Inside an artificial beetle's neck, one small link lets the head turn and roll. The head, under 0.5 g, hangs on it.

Distances run backward from the upright turn axis, at the height of the neck's centre.

- Turn, ±10°: the head's fork has a 1.1 mm slot and a 0.47 mm pin, and its cheeks reach 0.75 mm back. A cord at 0.6 mm radius comes from the front, level with the centre.
- Roll, ±20°, about the fore-and-aft axis through the centre: the yoke's bearing face is at 2.7 mm. Its pivot has a 0.55 mm tip, 0.8 mm long, which must be fixed in this link.
- The roll cord comes from the right at 0.6 mm radius, in the plane 1.55 mm back.
- Both cords are 0.1 mm thick and 0.2 mm wide. Torque is 0.06 mN m in turn and 0.018 in roll.
- Make 50 a year.

With 0.018 mN m in roll there is no torque to waste, so both axes pass through the neck's centre and each cord pulls directly on a drum of its own. The link is two drums set square to each other on a short hub, printed in resin standing on that hub.

The front drum is 0.9 mm thick, which leaves 0.1 mm on each side in the head's slot. Its hole is drilled to 0.5 mm for the running pin. The second drum is centred 1.55 mm back, where its cord arrives. Its front face is then at 1.1 mm, 0.35 mm behind the head's cheeks, so the head can turn.

Behind it the hub, 1.4 mm thick, ends at 2.6 mm and leaves 0.1 mm of end play to the yoke. A 0.6 mm hole, 0.9 mm deep, holds the pivot's tip with room for glue. Each drum has a groove and a drilled eye in which its cord is fixed.

The model, in CadQuery:

```python
"""Neck cross. The neck's centre, on the turn axis, is at NECK_AT; +Y runs backward, +Z up and +X to the beetle's left."""

import cadquery as cq

GLUE = 0.03
PIVOT_SEAT = 0.6
FINE_TONGUE, FINE_HOLE = 0.9, 0.5  # the forks and pins of knees, ankles, antennae and neck
PIVOT_TIP = 0.8
FLANGE, GROOVE, TENDON_EYE, LUG_BEYOND = 0.15, 0.35, 0.4, 0.65  # a drum's groove passes under its neck or lug, through an eye
DRUM_R, DRUM_NECK, DRUM_EYE = 0.6, 1.0, 0.75
NECK_AT = (0, -16, 11.6)
ROLL_DRUM_AT, CROSS_END, CROSS_HUB = 1.55, 2.6, 1.4

TURN = cq.Plane(NECK_AT, (0, 1, 0), (0, 0, -1))
ROLL = cq.Plane(TURN.toWorldCoords((ROLL_DRUM_AT, 0, 0)), (1, 0, 0), (0, 1, 0))
ROLL_SHOULDER = CROSS_END - ROLL_DRUM_AT


def pin_hole(plane, length=3.0, d=FINE_HOLE):
    return cq.Workplane(plane).circle(d / 2).extrude(length / 2, both=True)


def eye_frame(plane):
    """The middle of a drum's eye, Z along it."""
    return cq.Plane(plane.toWorldCoords((DRUM_EYE, 0, 0)), plane.xDir, plane.yDir)


def groove(plane):
    """The tendon's way round a drum, and its eye toward +X."""
    return (
        cq.Workplane(plane)
        .circle(DRUM_R + FLANGE + GLUE)
        .circle(DRUM_R)
        .extrude(GROOVE / 2, both=True)
        .union(pin_hole(eye_frame(plane), DRUM_NECK + 1, TENDON_EYE))
    )


def tongue(plane, length=None, thick=FINE_TONGUE):
    """A drum's blank, with the neck that carries it toward +X, or with only a lug for its eye."""
    reach = length or DRUM_EYE + LUG_BEYOND
    part = cq.Workplane(plane).moveTo(reach / 2, 0).rect(reach, DRUM_NECK).extrude(thick / 2, both=True)
    if not length:
        part = part.intersect(cq.Workplane(plane).circle(reach).extrude(thick / 2, both=True))
    return part.union(cq.Workplane(plane).circle(DRUM_R + FLANGE).extrude(thick / 2, both=True))


def make_neck_cross():
    """The drum on which the head turns, and behind it the drum by which it rolls."""
    hub = cq.Workplane(ROLL).circle(CROSS_HUB / 2).extrude(ROLL_SHOULDER)
    seat = cq.Workplane(ROLL).workplane(offset=ROLL_SHOULDER).circle(PIVOT_SEAT / 2).extrude(-PIVOT_TIP - 0.1)
    return (
        tongue(TURN, ROLL_DRUM_AT)
        .union(tongue(ROLL))
        .union(hub)
        .cut(pin_hole(TURN))
        .cut(groove(TURN))
        .cut(groove(ROLL))
        .cut(seat)
    )


result = make_neck_cross()
```
